- Keeps a sling or shackle from slipping out of a hoist's load hook; carries no lifting load.
- Datum: the latch's pivot.
- The hook's tip is met on its inside at (12.7, −34.4) mm, where it is 19 mm wide.
- Pivot: an M3 screw through a sleeve 4.2 mm across and 17.8 mm long, which turns in a lug on the hook.
- A double spring sits round the pivot, 17.2 mm wide and 6.9 mm across. Its two tails press outward, 16 mm from the pivot, with about 70 N mm in all.
- Must swing inward by about 50 degrees, toward the hook's neck, to pass a 19 mm pin, then shut by itself.
- Knocks from slings, damp air.
- 8,000 pieces a year.

The latch has to be stiff against knocks yet light enough for a small spring, which points to a channel of thin sheet. It is 1 mm DC01, folded in a progressive die and zinc plated.

The channel is 20 mm wide outside and 18 mm inside. That takes the 17.2 mm spring and the 17.8 mm sleeve, on which the screw can draw the ears up without pinching the hook's lug. The back's outer face is 5 mm from the pivot, so its inner face clears the coils by about 0.5 mm.

From the pivot the back reaches 36.4 mm, to the inside of the hook's tip. It is wider than the tip, so it cannot slip past. The spring holds it there with about 70 / 36.4 = 1.9 N.

The sides are deepest at the pivot, to leave metal round the holes, and taper to 5 mm at the end. The pivot is a hinge and takes no bending from a sling that pushes outward; that bends the latch most between pivot and tip, where the sides are still over 5 mm deep. The 3.2 mm holes are drilled through both ears after folding, so they line up.

The model, in FreeCAD:

```python
"""Bottom latch, with its pivot at the origin: x runs along the back toward the hook's tip, y out through the back.
On the hook it is turned by -77.6 degrees about z, which brings the end of the back to the brief's (12.7, -34.4)."""

from math import asin, atan2, degrees, hypot, sin, sqrt, tan

import FreeCAD as App
import Part
from FreeCAD import Vector

HOOK_ROWS = [
    ((7, 54), (-10, 54), 19, 0), ((4, 47), (-15, 48), 21, 0), ((0, 38), (-26, 41), 26, 0.2),
    ((-5, 29), (-36, 34), 31, 0.3), ((-18, 14), (-48.5, 18), 34, 0.3), ((-23.5, 0), (-53, 0), 34, 0.3),
    ((-20.5, -12), (-46, -27), 34, 0.3), ((-12, -20.5), (-26.5, -46), 34, 0.3), ((0, -23.5), (0, -50.5), 32, 0.3),
    ((12, -20.5), (23.5, -41), 29, 0.3), ((21, -11), (38, -21), 24, 0.3), ((23.5, 3), (41.5, 0), 19, 0.2),
    ((26, 12.5), (41, 9), 14, 0.1), ((30.5, 20), (42, 16), 12, 0), ((36, 26.5), (44.5, 21.5), 10, 0),
    ((39, 28.5), (45, 24.5), 7.5, 0), ((41, 29), (44, 27), 3.5, 0)]
LATCH_ROW = 11
BOTTOM_HOOK = (0.82, 45.5)
LATCH_T = 1
LATCH_W = 20
LATCH_BACK = 5
LATCH_EAR = 3.8
LATCH_TIP = 5
LATCH_HOLE = 3.2


def bearing(a, b):
    return degrees(atan2(b[1] - a[1], b[0] - a[0]))


def spring_leg(tip, radius):
    """Length of a leg from a coil about the origin to tip, and its angle off the line from the middle."""
    return sqrt(hypot(*tip) ** 2 - radius**2), degrees(asin(radius / hypot(*tip)))


def latch_pivot(size):
    return 8 * size, 45 * size


def on_hook(row, size):
    """A point of the hook's inner edge, from the latch's pivot."""
    return tuple(size * p - q for p, q in zip(HOOK_ROWS[row][0], latch_pivot(size)))


def latch_pose(size):
    """Length and direction of the latch that shuts against the inside of the tip."""
    length, off = spring_leg(on_hook(LATCH_ROW, size), LATCH_BACK)
    return length, bearing((0, 0), on_hook(LATCH_ROW, size)) - off


def rounded_profile(points, radii):
    """Closed face through points, with the corners between the first and the last point rounded."""
    edges = []
    start = points[0]
    for before, corner, after, radius in zip(points, points[1:], points[2:], radii):
        u = (before - corner).normalize()
        v = (after - corner).normalize()
        half = u.getAngle(v) / 2
        setback = radius / tan(half)
        first = corner + u * setback
        last = corner + v * setback
        middle = corner + (u + v).normalize() * (radius / sin(half) - radius)
        edges.append(Part.LineSegment(start, first).toShape())
        edges.append(Part.Arc(first, middle, last).toShape())
        start = last
    edges.append(Part.LineSegment(start, points[-1]).toShape())
    edges.append(Part.LineSegment(points[-1], points[0]).toShape())
    return Part.Face(Part.Wire(edges))


def latch_side(size):
    length = latch_pose(size)[0]
    return rounded_profile(
        [Vector(-LATCH_EAR, LATCH_BACK, 0),
         Vector(-LATCH_EAR, -LATCH_EAR - 1, 0),
         Vector(length / 2, LATCH_BACK - LATCH_TIP - 0.5, 0),
         Vector(length, LATCH_BACK - LATCH_TIP, 0),
         Vector(length, LATCH_BACK, 0)],
        [LATCH_EAR, 30, 2.5])


size = BOTTOM_HOOK[0]
length = latch_pose(size)[0]

channel = latch_side(size).translated(Vector(0, 0, -LATCH_W / 2)).extrude(Vector(0, 0, LATCH_W))
back_edges = [e for e in channel.Edges
              if abs(e.CenterOfMass.y - LATCH_BACK) < 1e-4 and abs(e.CenterOfMass.z) > LATCH_W / 4]
channel = channel.makeFillet(2 * LATCH_T, back_edges)

inside = Part.makeBox(2 * length, 2 * LATCH_W, LATCH_W - 2 * LATCH_T,
                      Vector(-length, LATCH_BACK - LATCH_T - 2 * LATCH_W, -LATCH_W / 2 + LATCH_T))
inside = inside.makeFillet(LATCH_T, [e for e in inside.Edges if e.BoundBox.XLength > length])
channel = channel.cut(inside)

hole = Part.makeCylinder(LATCH_HOLE / 2, 2 * LATCH_W, Vector(0, 0, -LATCH_W))
channel = channel.cut(hole)

result = channel
Part.show(result)
```
